A motor stands out through the side of a robot's tubular elbow housing and needs a cover, 100 a year.

Datum: the housing's flat side face. Lengths run along the tube from the elbow pin, forward positive; heights from the tube's centre line.
- Side face: 68 high
- Window: from −56 to 186, 46 high, but 62 high from 139.5 to 168.5, where the motor mount's ears are seated
- M3 threads, 8 deep: at −50, 68 and 190, each 28.5 above and below the centre line
- Motor mount: 44 high, reaching 17.3 out of the face, outer corners rounded by 5

The arm swings close to people and machines, so no edge may catch a sleeve, and screw heads shouldn't stand proud. The cover is opened to service the belt and cables behind it. It takes knocks from a hand but carries nothing. Indoors, dust; the colour must match the arm.

The motor mount's corners set the section. An arc of radius 34 rising 29 mm from the face just clears them with a 2.5 mm wall, and it runs out nearly flush with the 68 mm face, at 67 wide. The ends are closed and rounded by 6.

Closed round ends rule out simple bent sheet, and a mould doesn't pay at a hundred a year. I print it in PA12, which takes a knock, and paint it.

The length is 260, from −62 to 198, past the window at both ends. Near the edge the shell is steep, so a screw would have no flat to sit on. Six solid columns stand there instead, with level seats 4 mm above the face and pockets 6.5 mm wide for the heads. M3 × 10 screws then reach 6 mm into the threads. Seats at 13 mm would need hardly any pocket, but measured square to the curve, the heads' outer edges would stand 3.7 mm proud, and the columns' square rims would jut 2.7 mm out of the flank. Both could catch a sleeve. At 4 mm a head's outer edge is 31.25 mm from the centre line and 12 mm above the arc's centre. That puts it √(31.25² + 12²) = 33.5 mm from the arc's centre, 0.5 mm inside the curve, and the columns stay inside it too. A round pocket would leave a lip outside the head, only 1 mm thick at its root, so each pocket runs out through the flank. I round the pockets' edges by 1 mm by hand before painting.

The model, in OpenSCAD, leaves those edges sharp:

```openscad
// Elbow cover.
//
// z = 0 is the housing's side face and y the height from the tube's centre line.
// x runs along the tube from the elbow pin, but backward, so the brief's lengths change sign.

$fn = 96;

SHELL = 2.5;
CLEAR = 3.4;     // M3
CAP_HEAD = 5.5;  // ISO 4762: M3 head
HOUSING_SIDE = [46, 34];
ELBOW_COVER_Y = [-198, 62];
ELBOW_COVER_H = 29;
ELBOW_COVER_SCREWS = [for (y = [-190, -68, 50], z = [-28.5, 28.5]) [y, z]];
ELBOW_COVER_SEAT = 4;
ELBOW_COVER_END_R = 6;
eps = 0.01;

// Clearance holes with pockets for M3 heads, which run out through the flank and leave no thin lip.
// The pockets' edges are rounded by hand before painting.
module sunk_screws(places, seat_z) {
    for (place = places) translate(place) {
        translate([0, 0, -eps])
            cylinder(d = CLEAR, h = seat_z + 2 * eps);
        translate([0, 0, seat_z])
            linear_extrude(30)
                hull()
                    for (y = [0, 20])
                        translate([0, sign(place[1]) * y])
                            circle(d = CAP_HEAD + 1);
    }
}

// A full round with filleted ends, along x
module elbow_cover_body(inset) {
    front = ELBOW_COVER_Y[0];
    rear = ELBOW_COVER_Y[1];
    radius = HOUSING_SIDE[1] - inset;
    length = rear - front - 2 * inset;
    end_r = ELBOW_COVER_END_R - inset;
    translate([front + inset, 0, ELBOW_COVER_H - HOUSING_SIDE[1]])
        rotate([0, 90, 0])
            rotate_extrude($fn = 144)
                hull() {
                    square([radius - end_r, length]);
                    for (y = [end_r, length - end_r])
                        translate([radius - end_r, y])
                            circle(end_r, $fn = 48);
                }
}

module room() {
    difference() {
        elbow_cover_body(SHELL);
        for (place = ELBOW_COVER_SCREWS)
            translate([place[0], place[1], -1])
                cylinder(d = 10, h = ELBOW_COVER_H + 1);
    }
}

module cover() {
    intersection() {
        difference() {
            elbow_cover_body(0);
            room();
            sunk_screws(ELBOW_COVER_SCREWS, ELBOW_COVER_SEAT);
        }
        // Only the part above the housing's side face
        translate([ELBOW_COVER_Y[0] - 1, -HOUSING_SIDE[1] - 1, 0])
            cube([ELBOW_COVER_Y[1] - ELBOW_COVER_Y[0] + 2, 2 * HOUSING_SIDE[1] + 2, ELBOW_COVER_H + 1]);
    }
}

cover();
```
